Under a round delivery robot runs a ring that hides the running gear and glows on the floor from an 8 mm LED strip stuck inside it, centred 58 mm up; this piece closes half of the circle, and the same piece must serve front and rear. From the robot's axis and the floor, in mm, it hangs from a face at 66.8 by M4 screws at 243 radius, 8° and 48° to each side of its middle, inside a cover of 264 inner radius that ends at 64. It must stay at least 25 off the floor and clear castor wells of 110 diameter at (179, ±60) in front and 86 at (164, ±96) behind, x counting outward along its middle; it may scrape the floor in a hard stop, and 4,000 are needed a year. Below their wells the castor wheels swing wider: 116 across at 37.5 up, and behind still 94 at 64 up.

The ring must pass light and take a scrape, so it is moulded in a translucent blue ABS, 2.5 mm thick. Making it in halves keeps the plastic's flow short, and one mould serves both ends.

The section is an L. A wall of 254 mm radius at the foot runs from 30 to 66.7 mm above the floor. A flange at the top reaches inward to 232 mm radius and takes four screws in 4.5 mm holes. The wall leans 1.5 mm inward over its height, which lets it leave the mould. The LED strip sticks to its inner face and shines down and through it.

Both pairs of castor wells are cut out of the flange, at 118 and 108 mm diameter, because the piece may stand at either end. The cuts stop short of the wall, so the outside stays unbroken. Each half ends 0.3 mm short of the middle, for a seam of 0.6 mm.

CAD program (CadQuery, mm):

```python
"""Skirt. Half of the tinted ring through which the floor light shines.

Its foot lies on z = 0, which is 30 above the floor, and its middle points to -x.
"""

import math
import cadquery as cq

THIN_WALL = 2.5
SEAM = 0.3  # half the gap between two covers
CLEAR = {3: 3.4, 3.5: 3.9, 4: 4.5, 5: 5.5, 6: 6.6}  # ISO 273 clearance holes
SKIRT_Z, SKIRT_R, SKIRT_BORE_R, SKIRT_LEAN = 30, 254, 232, 1.5  # in two halves, for the length of flow
LUG_R, LUG_T, LUG_GAP, LUG_ANGLES = 243, 3, 0.2, (-48, -8, 8, 48)
FLOOR_Z = 70
FRONT_CASTOR, REAR_CASTOR = (-172, 60), (164, 96)
FRONT_WELL_D, REAR_WELL_D, WELL_LEAD = 110, 86, 7  # a front castor swings forward as it rises


def polar(r, degrees):
    return r * math.cos(math.radians(degrees)), r * math.sin(math.radians(degrees))


LUGS = [polar(LUG_R, a) for a in LUG_ANGLES]
SKIRT_SCREWS = [(-x, y) for x, y in LUGS]
FRONT_WELLS = [(FRONT_CASTOR[0] - WELL_LEAD, y) for y in (-FRONT_CASTOR[1], FRONT_CASTOR[1])]
REAR_WELLS = [(-REAR_CASTOR[0], y) for y in (-REAR_CASTOR[1], REAR_CASTOR[1])]
SKIRT_H = FLOOR_Z - 1.5 * LUG_GAP - LUG_T - SKIRT_Z

# a leaning wall with a flange inward at its top
profile = [
    (SKIRT_R - THIN_WALL, 0),
    (SKIRT_R, 0),
    (SKIRT_R - SKIRT_LEAN, SKIRT_H),
    (SKIRT_BORE_R, SKIRT_H),
    (SKIRT_BORE_R, SKIRT_H - THIN_WALL),
    (SKIRT_R - THIN_WALL - SKIRT_LEAN, SKIRT_H - THIN_WALL),
]
other_half = (
    cq.Workplane("XY")
    .box(2 * SKIRT_R, 4 * SKIRT_R, 4 * SKIRT_H, centered=(False, True, True))
    .translate((-SEAM, 0, 0))
)

result = (
    cq.Workplane("XZ")
    .polyline(profile)
    .close()
    .revolve(360, (0, 0, 0), (0, 1, 0))
    .cut(other_half)
    .copyWorkplane(cq.Workplane("XY"))
    .pushPoints(FRONT_WELLS)
    .circle((FRONT_WELL_D + 8) / 2)  # the castors swing here
    .cutBlind(SKIRT_H)
    .copyWorkplane(cq.Workplane("XY"))
    .pushPoints(REAR_WELLS)
    .circle((REAR_WELL_D + 22) / 2)
    .cutBlind(SKIRT_H)
    .copyWorkplane(cq.Workplane("XY"))
    .pushPoints(SKIRT_SCREWS)
    .circle(CLEAR[4] / 2)
    .cutBlind(SKIRT_H)
)
```
